The bar across the top of a lift truck's moving mast joins its two rails and passes the cylinder's push to them. One per truck, 200 a year.

Sizes are from the cylinder's axis and the bar's underside.
- The rails' upper ends, with the flats welded to them, reach from 160 to 232.5 mm on each side. Fore and aft they reach from 49 mm behind the axis to 52.6 mm ahead.
- The cylinder's head, 63.5 mm long and 50.8 mm across the truck, bears on the middle of the underside. It has two M10 threads, 18 mm ahead of and behind the axis.
- Chain sheaves turn under the bar, with their rims 5 mm below it. The bar must stop the chains from jumping off.
- With the mast closed, the fixed rails end 1.2 mm below the underside. A fixed plate stands 78 mm behind the axis.

In normal use the bar lifts about 1.5 kN. If the mast jams, the cylinder can push with 44 kN, and the bar must not yield.

Normal lifting hardly loads this bar, so the jammed mast sizes it. With 44 kN spread over the 50.8 mm head and the rails' webs 394 mm apart, the middle sees about 4.1 kN m. A flat bar of 101.6 × 31.75 mm, less its two screw holes, bears about 330 MPa on simple supports. That is just under the yield stress of S355 at this thickness, and the welded ends relieve it further. By the same sum a 25.4 mm bar would yield.

The bar's width equals the depth of the rails, so one saw cut to 465 mm makes the blank and it covers the rail ends fully for welding. The underside stays flat and bare. It clears the fixed rails by little more than 1 mm and keeps the chains in their grooves.

Two M10 countersunk holes, drilled from above, hold the head with nothing standing proud at the truck's highest point. The edges are broken by 0.3 mm for hands and paint.

The part in OpenSCAD (millimetres):

```openscad
// Crosshead. The origin lies on its underside, over the cylinder.

$fn = 96;

SIDES = [-1, 1];  // behind the axis, ahead of it
HEAD_SCREW = 10;
CLEAR = 11;
SUNK_HEAD = 2.24;  // ISO 10642 head, in diameters
EDGE_BREAK = 0.3;  // of cut edges that a hand meets, brushed on at the bench; with 0 a piece is as cut
INNER_X = -36;
INNER_D = 101.6;
INNER_Y = 204;
FLANGE_W = 28.575;
CROSSHEAD_T = 31.75;
CYL_X = 13;
HEAD_SCREW_X = 18;
eps = 0.01;


module block(x0, x1, y0, y1, z0, z1) {
    translate([x0, y0, z0])
        cube([x1 - x0, y1 - y0, z1 - z0]);
}

// A block with all its edges chamfered.
module broken_block(x0, x1, y0, y1, z0, z1, edge) {
    hull() {
        block(x0, x1, y0 + edge, y1 - edge, z0 + edge, z1 - edge);
        block(x0 + edge, x1 - edge, y0, y1, z0 + edge, z1 - edge);
        block(x0 + edge, x1 - edge, y0 + edge, y1 - edge, z0, z1);
    }
}

// For an ISO 10642 screw, whose head lies flush; down from the origin.
module countersunk(size, clear, depth) {
    head_r = SUNK_HEAD * size / 2;
    translate([0, 0, -depth - eps])
        cylinder(d = clear, h = depth + 2 * eps);
    translate([0, 0, -head_r])
        cylinder(r1 = 0, r2 = head_r + eps, h = head_r + eps);
}


difference() {
    broken_block(INNER_X - CYL_X, INNER_X + INNER_D - CYL_X,
                 -INNER_Y - FLANGE_W, INNER_Y + FLANGE_W,
                 0, CROSSHEAD_T, EDGE_BREAK);
    for (side = SIDES)
        translate([side * HEAD_SCREW_X, 0, CROSSHEAD_T])
            countersunk(HEAD_SCREW, CLEAR, CROSSHEAD_T);
}
```
